Four equal-length links, a front and a rear pair, let a tool on a robot's nose move back without tilting. One design should serve all four positions.

Along the link from its lower pivot:
- 0 and 215 mm: pivots on clamped steel sleeves, 9.92 mm across. The link swings 33 degrees.
- 70 and 180 mm: M5 screws. A front link has a rod to the opposite link at 180 and, on the right side only, a spring's post at 70; on a rear link they change places.

The spring pulls with up to 228 N, parallel to the link's face and 8 mm outside it. At each end of travel a link's long edge lands on a 20 mm rubber buffer, whose place is set to suit. The sleeves are cut to suit the link's thickness. Dry indoor use, with knocks. Eight a year.

Giving every link both M5 holes makes all four alike, left or right, front or rear. One profile in the laser order and one spare cover every position.

I use 4.76 mm 6061 plate, 22 mm wide with round ends. That leaves 6 mm of metal beside each 10 mm pivot hole. The edges are straight and parallel, so they land flat along the buffers.

The worst bending in the link's own plane is at the 70 mm hole. If the spring pulled square to the link, the moment would be 228 x 70 x 145 / 215 = 10,800 N mm. The section left beside the 5.5 mm hole has 378 mm³, so stress is 28 MPa. The spring's line lies 10.4 mm from the middle of the plate, so a pull along the link bends it flatwise: at most 228 x 10.4 = 2,370 N mm on 62 mm³, or 38 MPa. Both together stay under 70 MPa, and the offset adds some twist; 6061-T6 yields near 240 MPa.

The program shows the pivot holes at their finished size. The laser order has them at 9.5 mm, and they are reamed to 10 mm in a jig after cutting. All four links then have the same length between pivots, which is what keeps the tool from tilting or binding.

CAD program (OpenSCAD, mm):

```openscad
// Fold link.

$fn = 96;

MID = 4.76;
CLEAR_5 = 5.5;
FOLD_L = 215;
FOLD_W = 22;
FOLD_HOLES = [70, 180];
FOLD_SLEEVE_D = 10;
eps = 0.01;

module holes(diameter, spots) {
    for (spot = spots)
        translate([spot[0], spot[1], -eps])
            cylinder(d = diameter, h = MID + 2 * eps);
}

difference() {
    linear_extrude(MID)
        hull()
            for (x = [0, FOLD_L])
                translate([x, 0])
                    circle(d = FOLD_W);
    holes(FOLD_SLEEVE_D, [[0, 0], [FOLD_L, 0]]);
    holes(CLEAR_5, [for (height = FOLD_HOLES) [height, 0]]);
}
```
